Three equal spur gears stand in a row on a robot's wrist, and the middle one only passes the drive on. Design the fixed pin on which it turns. The datum is the machined face of the light-alloy casting behind it.

- The casting offers a blind hole, 15 mm across and 22 deep.
- The gear turns on one ball bearing, 15 x 32 x 9, whose place is from 5.5 to 14.5 mm in front of the face.
- A boss on the cover, 17 mm in front of the face, keeps the gear from coming off.
- Each neighbouring gear pushes sideways with up to 926 N, both in the same direction, and the direction reverses.
- 3,830 rpm, oil splash.
- The pin must not work loose. 1,500 a year.

The two tooth forces add up to 1,852 N, about 10 mm in front of the face. At the face that bends a 15 mm pin by 18.5 N m, or 56 MPa. C45 carries this, and the hole in the softer casting is the part to look after.

So the stud goes 20 mm deep, with 0.025 mm of interference. The peak pressure that the load adds in the hole is 1,852 / 300 + 6 x 37,040 / (15 x 20²) = 43 MPa, which the alloy stands. The hole's last 2 mm stay free, so the stud doesn't bottom.

A 20 mm collar, 5.5 thick, sits against the casting and holds the bearing's inner ring at its distance. In front of it is a 15 mm seat, 10 long. It ends 1.5 mm short of the cover's boss. The stud is turned from drawn bar and ground at both seats.

The model, in FreeCAD:

```python
"""Idler stud. z = 0 is its end in the hole; the casting's face lies at z = 20, and z points out of the casting."""

import FreeCAD as App
import Part
from FreeCAD import Vector

LEAD_IN = 0.5
B6002 = (15, 32, 9)
GEAR_WIDTH = 18


def shaft_profile(steps):
    """The outside of a stepped shaft, with a lead-in at both ends."""
    corners, z = [], 0
    for d, length in steps:
        corners += [(d / 2, z), (d / 2, z + length)]
        z += length
    first, last = corners[0][0], corners[-1][0]
    return [(first - LEAD_IN, 0), (first, LEAD_IN), *corners[1:-1], (last, z - LEAD_IN), (last - LEAD_IN, z)]


def turned(corners):
    """Revolves corners (r, z) about z."""
    points = [Vector(r, 0, z) for r, z in corners]
    profile = Part.Face(Part.makePolygon(points + points[:1]))
    return profile.revolve(Vector(0, 0, 0), Vector(0, 0, 1), 360)


IDLER_LIP = (GEAR_WIDTH - B6002[2]) / 2
IDLER_STUD = [(15 + 0.025, 20), (20, IDLER_LIP + 1), (B6002[0], B6002[2] + 1)]  # diameter and length of each, from z = 0
length = sum(step[1] for step in IDLER_STUD)

result = turned(shaft_profile(IDLER_STUD) + [(0, length), (0, 0)])
Part.show(result)
```
